- Needed: 500 a year, to close the cylinder of an air gripper and carry its mounting face. Datum: the face on the housing.
- Housing: 80 mm across, with a 52 mm bore. An O-ring in the housing, at radius 28.4, seals up to 8 bar; at 135° it bulges out to radius 33, round the inner duct. Two 3 mm dowels stand 4 mm proud at radius 35, 42° and 258°. Six M3 threads lie at radius 35, 38° to either side of 30°, 150° and 270°.
- The piston lands on the datum face; its hub stands 2.8 mm past it, 15 mm across at the top and 20.6 mm at the datum face.
- Air: a 2.5 mm duct at radius 29.6, 135°, must reach the back of the piston. Another at radius 32.8, 165°, serves the front; a small O-ring in the housing seals round it. Users may feed both through the mounting face.
- Adapter, flat on the outer face: M6 bolts at radius 36 (30°, 150°, 270°). Its 5 mm pins at radius 35 (54°, 246°) locate in the housing, not here.
- 4 mm switches slide in from the rear at radius 33.1, 290° and 10°.
- M8 inductive switches stand in 14.5 mm notches in the housing's side, at radius 39 (90°, 210°, 330°). The notches must run on through the cover.
- 5 to 80 °C.

The cover is a pressure lid that an adapter must sit flat on, so nothing may stand above it. I mill it from 7075-T6 plate, 5 mm thick, on both sides, and anodise it.

The pressure pushes with π × 28.4² × 0.8 = 2.0 kN, and with about 50 N more on the O-ring's bulge. Six countersunk M3 screws share it at about 345 N each, with their heads 0.3 mm below the face.

A well 22 mm across and 3.2 mm deep takes the piston's hub. Taken as held at its rim, the 1.8 mm left there sees 0.75 × 0.8 × 11² / 1.8² = 22 MPa. A channel 3.2 by 1.8 mm leads air from the inner duct into a recess 0.8 mm deep, so it also gets behind a landed piston.

Both ducts continue as M3 threads to the mounting face and can be plugged. The adapter's pins pass through 5.5 mm holes, so the housing alone locates them. Two 4.2 mm holes admit the switches.

The part in CadQuery (millimetres):

```python
"""Rear cover."""

import cadquery as cq
from math import cos, radians, sin

JAW_ANGLES = (90, 210, 330)
FLAT_ANGLES = (30, 150, 270)
EDGE = 0.3  # broken edges and small lead-ins
CYLINDER_D = 80
NOTCH_D, NOTCH_R = 14.5, 39  # room for an inductive switch over each jaw
SWITCH_ANGLES = (290, 10)
SWITCH_R = 33.1
SWITCH_D = 4.2
MOUTH_D, MOUTH_R = 9.6, 39.3
PORT_FLAT, PORT_SPREAD = 150, 15
PORT_A, PORT_B = PORT_FLAT - PORT_SPREAD, PORT_FLAT + PORT_SPREAD
DUCT_A_R = 29.6
DUCT_B_R = 32.8
DUCTS = ((DUCT_A_R, PORT_A), (DUCT_B_R, PORT_B))
MOUNT_R = 36
MOUNT_CLEAR = 6.3
COVER_HOLES_R = 35
LOCATOR_ANGLES = (54, 246)
LOCATOR_CLEAR = 5.5  # the adapter's pins pass freely through the cover
DOWEL_ANGLES = (42, 258)
DOWEL_CLEAR = 3.1
COVER_SCREW_ANGLES = [flat + side * 38 for flat in FLAT_ANGLES for side in (-1, 1)]
COVER_SCREW_HEAD = 6.72
COVER_SCREW_CLEAR = 3.4
COVER_SCREW_SUNK = 0.3
FACE_PORT = 3
FACE_THREAD_DEPTH = 4.2
COVER_T, SEAM = 5, 0.2
RECESS_D, RECESS = 46, 0.8  # lets the air behind a piston that lies on its stop
COVER_WELL_D, COVER_WELL = 22, 3.2  # room for the piston's hub
CHANNEL_W, CHANNEL_DEPTH, CHANNEL_END = 3.2, 1.8, 18  # from duct A into the recess
CORE = {2.5: 2.05, 3: 2.5, 5: 4.2, 6: 5, 7: 6, 8: 7}  # tapping drills


def polar(radius, angle):
    """The point at that radius and angle."""
    return radius * cos(radians(angle)), radius * sin(radians(angle))


def ring_of(radius, angles):
    return [polar(radius, angle) for angle in angles]


# Round, with three notches and two switch slots
cover = (
    cq.Workplane("XY")
    .circle(CYLINDER_D / 2)
    .extrude(COVER_T)
    .pushPoints(ring_of(NOTCH_R, JAW_ANGLES))
    .circle(NOTCH_D / 2)
    .cutBlind(COVER_T)
    .pushPoints(ring_of(MOUTH_R, SWITCH_ANGLES))
    .circle(MOUTH_D / 2)
    .cutBlind(COVER_T)
    .faces("<Z")
    .edges()
    .chamfer(SEAM)
    .pushPoints(ring_of(SWITCH_R, SWITCH_ANGLES))
    .circle(SWITCH_D / 2)
    .cutBlind(COVER_T)
)

# Recess, well, and the channel that leads port A's air in
cover = (
    cover.moveTo(0, 0)
    .circle(RECESS_D / 2)
    .cutBlind(RECESS)
    .moveTo(0, 0)
    .circle(COVER_WELL_D / 2)
    .cutBlind(COVER_WELL)
    .moveTo(*polar((DUCT_A_R + CHANNEL_END) / 2, PORT_A))
    .slot2D(DUCT_A_R - CHANNEL_END + CHANNEL_W, CHANNEL_W, PORT_A)
    .cutBlind(CHANNEL_DEPTH)
)

# Holes from the outer face
cover = (
    cover.copyWorkplane(cq.Workplane("XY", origin=(0, 0, COVER_T)))
    .pushPoints(ring_of(MOUNT_R, FLAT_ANGLES))
    .hole(MOUNT_CLEAR)
    .pushPoints(ring_of(COVER_HOLES_R, COVER_SCREW_ANGLES))
    .cskHole(COVER_SCREW_CLEAR, COVER_SCREW_HEAD + 2 * COVER_SCREW_SUNK, 90)
    .pushPoints(ring_of(COVER_HOLES_R, LOCATOR_ANGLES))
    .cskHole(LOCATOR_CLEAR, LOCATOR_CLEAR + 2 * EDGE, 90)
    .pushPoints([polar(*duct) for duct in DUCTS])
    .cboreHole(CORE[FACE_PORT], FACE_PORT, FACE_THREAD_DEPTH)
)

# Dowel holes from the seam; y is mirrored when seen from below
below = cq.Plane(origin=(0, 0, 0), xDir=(1, 0, 0), normal=(0, 0, -1))
cover = (
    cover.copyWorkplane(cq.Workplane(below))
    .pushPoints(ring_of(COVER_HOLES_R, [-angle for angle in DOWEL_ANGLES]))
    .cskHole(DOWEL_CLEAR, DOWEL_CLEAR + 2 * EDGE, 90)
)

result = cover
```
